At two places along a small sorting belt, a sensor recognises a workpiece and a cylinder pushes it off. One bracket must carry both, so that they stay in line when the station is moved. Datums are the front face of the conveyor's rail and the belt's surface.

- The rail's 6 mm slot, for an M5 hammer nut, is 13.5 mm below the belt. The rail ends 1 mm below the belt.
- The cylinder's 8 mm nose points across the belt, 19 mm above it. It can push back with 55 N.
- Workpieces are 40 mm across and 32 mm high; the belt's middle is 72.5 mm behind the rail face.
- An M6 fibre head, 34 mm long, looks straight down on that middle line.
- Its amplifier, 72 × 22 × 10 mm, has two M3 holes 28 mm apart.

Stations repeat every 128 mm. We need 300 a year.

Sensor and cylinder belong on one line, so a single folded piece holds both: 3 mm S235, laser-cut, folded and powder coated.

An upright lies on the rail, with an 8.3 mm hole for the cylinder's nose and a vertical slot for the one rail screw. From its left edge an arm folds back over the belt. At the arm's end a small shelf folds across, with a 6.3 mm hole on the cylinder's line, 72.5 mm back. The shelf is 71 mm above the belt, so the head can be set about 19 mm above a workpiece and locked by its nuts.

The arm's flat side carries the amplifier on two tapped M3 holes, close to its fibre.

The worst load is a jammed cylinder. It bends the upright about the rail screw, 32.5 mm lower: 55 × 32.5 = 1.8 N m. Beside the slot 17 mm of width remains, which gives 70 MPa.

The model, in build123d:

```python
"""Fibre station. The rail's front face is y = 0, and the cylinder's line x = 0; z is measured from the bench's top, so the belt's surface is z = 181."""

from collections import namedtuple
from functools import cache
from build123d import *

UP = (0, 0, 1)
RIGHT = (1, 0, 0)
LEFT = (-1, 0, 0)
BACK = (0, 1, 0)
SIDES = (-1, 1)


def at(x, y, z, way=UP, along=None):
    """A place whose z axis points along way, and whose x axis along along."""
    return Plane((x, y, z), x_dir=along or (RIGHT if abs(way[0]) < 0.9 else BACK), z_dir=way).location


CLEAR = {3: 3.4, 4: 4.5, 5: 5.5, 6: 6.6, 10: 11}
HEAVY = 3
Series = namedtuple("Series", "cell mouth recess cavity shoulder floor core thread")
SERIES_25 = Series(cell=25, mouth=6.2, recess=8.4, cavity=13, shoulder=4.3, floor=8, core=4.2, thread=5)
POST = SERIES_25.cell
Round = namedtuple("Round", "bore stroke tube cover length nose nose_l rod tip tail")
PUSH_CYLINDER = Round(bore=10, stroke=80, tube=11.5, cover=12, length=120, nose=8, nose_l=8, rod=4, tip=10.5, tail=0)
RAIL_Y = 60
RAIL_OUT = RAIL_Y + POST / 2
EJECTOR_Z = 200
STATION_SLOT = (141, 170)
FIBRE_BRACKET_Z = (127, 282)
FIBRE_ARM_H = 30
FIBRE_ARM_X = -16
AMPLIFIER_Y, AMPLIFIER_Z, AMPLIFIER_SCREW = -36, 272, 14
HANGING = (Align.CENTER, Align.CENTER, Align.MAX)
CUT = Mode.SUBTRACT


def block(x0, x1, y0, y1, z0, z1, mode=Mode.ADD):
    with Locations(((x0 + x1) / 2, (y0 + y1) / 2, (z0 + z1) / 2)):
        Box(abs(x1 - x0), abs(y1 - y0), abs(z1 - z0), mode=mode)


def bore(d, depth, *places):
    """A flat-bottomed hole sunk from each place."""
    with Locations(*places):
        Cylinder(d / 2, depth, align=HANGING, mode=CUT)


def slot(width, travel, depth, *places):
    """A round-ended slot along each place's x axis."""
    with BuildSketch(*(Plane(place) for place in places)) as outline:
        SlotCenterToCenter(travel, width)
    extrude(outline.sketch, amount=-depth, mode=CUT)


def prism(plane, corners, height, mode=Mode.ADD):
    with BuildSketch(plane) as outline:
        Polygon(*corners, align=None)
    extrude(outline.sketch, amount=height, dir=plane.z_dir, mode=mode)


def bend(start, end, one, other, t):
    """A square bend along the outer corner from start to end, between legs that leave it along one and other."""
    inward, run = Vector(one) + Vector(other), Vector(end) - Vector(start)
    with BuildSketch(Plane(Vector(start) + inward * 2 * t, x_dir=-inward, z_dir=run)) as quarter:
        Circle(2 * t)
        Circle(t, mode=CUT)
        Polygon((0, 0), (3 * t, -3 * t), (3 * t, 3 * t), align=None, mode=Mode.INTERSECT)
    extrude(quarter.sketch, amount=run.length)


def station_holes():
    """The slot for the screw into the front rail, and the hole for the ejector's nose."""
    slot(CLEAR[5], STATION_SLOT[1] - STATION_SLOT[0], HEAVY, at(0, 0, sum(STATION_SLOT) / 2, BACK, UP))
    bore(PUSH_CYLINDER.nose + 0.3, HEAVY, at(0, 0, EJECTOR_Z, BACK))


FIBRE_SHELF_Z = FIBRE_BRACKET_Z[1] - FIBRE_ARM_H
AMPLIFIER_SCREWS = [at(FIBRE_ARM_X, RAIL_OUT + AMPLIFIER_Y + j * AMPLIFIER_SCREW, AMPLIFIER_Z, LEFT) for j in SIDES]


@cache
def make_fibre_station():
    """Carries an ejector; its arm holds the amplifier, and the fibre head over the belt."""
    t, x, (low, high) = HEAVY, FIBRE_ARM_X, FIBRE_BRACKET_Z
    root, near, far, elbow = EJECTOR_Z + 10, RAIL_OUT - 12, RAIL_OUT + 12, FIBRE_SHELF_Z + 2 * t
    with BuildPart() as part:
        block(x + 2 * t, POST / 2, -t, 0, low, high)
        bend((x, -t, root), (x, -t, high), RIGHT, BACK, t)
        prism(Plane.YZ.offset(x), [(t, root), (12, root), (12, elbow), (far, elbow), (far, high), (t, high)], t)
        bend((x, near, FIBRE_SHELF_Z), (x, far, FIBRE_SHELF_Z), RIGHT, UP, t)
        block(x + 2 * t, 9, near, far, FIBRE_SHELF_Z, FIBRE_SHELF_Z + t)
        station_holes()
        bore(6.3, t, at(0, RAIL_OUT, FIBRE_SHELF_Z + t))
        bore(3, t, *AMPLIFIER_SCREWS)
    return part.part


result = make_fibre_station()
```
